- A pair of these forms the rotating part of a robot arm's turntable. They clamp a bearing's inner race between them, and one drawing should serve both.
- Datum: turning axis; y to the rear.
- Inner race: bore 80, outside 87, 10 wide. The fixed race starts at 93 across, and a fixed ring with a 91 bore surrounds each disc.
- Lower disc: takes a servo horn with a 7.96 pilot and four M2 threads on a 14 circle. The horn must run true to the bearing.
- Upper disc: takes a servo seat with M3 holes at x ±11, y -7 and 10.
- Both pass cables at y 22, through a grommet made for a 16 hole in 2 mm sheet.
- Torque up to 1.7 N m, tipping moment up to 2.5 N m.
- 4,000 a year, fitted by hand without measuring.

What matters is that horn and bearing share one axis, or the servo's shaft is pushed sideways at every turn. A collar and the centre eye are therefore machined in one set-up: the collar at 79.97 mm for the 80 mm bore, the eye reamed to 8 mm for the pilot.

The blank is 3 mm 5052-H32, laser-cut and milled to 2 mm, which suits the grommet and leaves the collar 1 mm high. At 89 mm across, the disc covers the inner race, clears the fixed one by 2 mm and the ring by 1 mm.

Four M4 screws on a 75 mm circle pull the discs together inside the race's bore, and the collar breaks off round them. Their 5.4 mm holes take clinch nuts in the lower disc; in the upper one the screw heads, 7.6 mm across, span them. Tighten them crosswise to 0.4 N m and no further: they pull inside the race's edge, which bows each disc by about 0.3 mm at the middle, and more would lift the horn off the servo's spline.

Every hole is symmetrical about the y axis, so a disc turned over matches its partner, grommet included. It is anodised.

The part in build123d (millimetres):

```python
"""Turning disc. The lower one takes the horn, the upper one the seat. The collar enters the 6816 bearing's bore, and runs true to the eye."""

import math
from build123d import *

THICK = 2  # what milling leaves of the 3 mm blank
CLEAR_M2 = 2.2
CLEAR_M3 = 3.4
CLINCH_NUTS = {3: (4.2, 6.3, 1.5), 4: (5.4, 7.9, 2)}  # self-clinching: hole, across, high
BEARING_BORE = 80
DISC_D, DISC_PCD = 89, 75
COLLAR_H, COLLAR_W, COLLAR_GAP = 1, 2, 10  # low collars on rings and discs centre the races, and break off at the screws
DISC_SPIGOT = BEARING_BORE - 0.03
DISC_EYE = 8
LEAD_Y = 22
GROMMET_HOLE = 16
HORN_PCD = 14
SEAT_BOLTS = [(x, y) for x in (-11, 11) for y in (-7, 10)]


def polar(r, degrees):
    return r * math.cos(math.radians(degrees)), r * math.sin(math.radians(degrees))


DISC_BOLTS = [polar(DISC_PCD / 2, 90 * k) for k in range(4)]
HORN_SCREWS = [polar(HORN_PCD / 2, 90 * k) for k in range(4)]


def collar(bore, first_screw):
    """Four arcs between the screws."""
    with BuildSketch() as arcs:
        Circle(bore / 2 + COLLAR_W)
        Circle(bore / 2, mode=Mode.SUBTRACT)
        with PolarLocations(bore / 2, 4, first_screw):
            Rectangle(COLLAR_GAP, COLLAR_GAP, mode=Mode.SUBTRACT)
    return arcs.sketch


def disc_blank():
    with BuildPart() as blank:
        with BuildSketch():
            Circle(DISC_D / 2)
        extrude(amount=THICK + COLLAR_H)
        with Locations((0, LEAD_Y)):
            Hole(GROMMET_HOLE / 2)
        with Locations(*DISC_BOLTS):
            Hole(CLINCH_NUTS[4][0] / 2)
        with Locations(*SEAT_BOLTS):
            Hole(CLEAR_M3 / 2)
    return blank.part


with BuildPart() as disc:
    add(disc_blank())
    with BuildSketch(Plane.XY.offset(THICK)):
        Circle(DISC_D)
        add(collar(DISC_SPIGOT - 2 * COLLAR_W, 0), mode=Mode.SUBTRACT)
    extrude(amount=COLLAR_H, mode=Mode.SUBTRACT)
    Hole(DISC_EYE / 2)
    with Locations(*HORN_SCREWS):
        Hole(CLEAR_M2 / 2)

result = disc.part
```
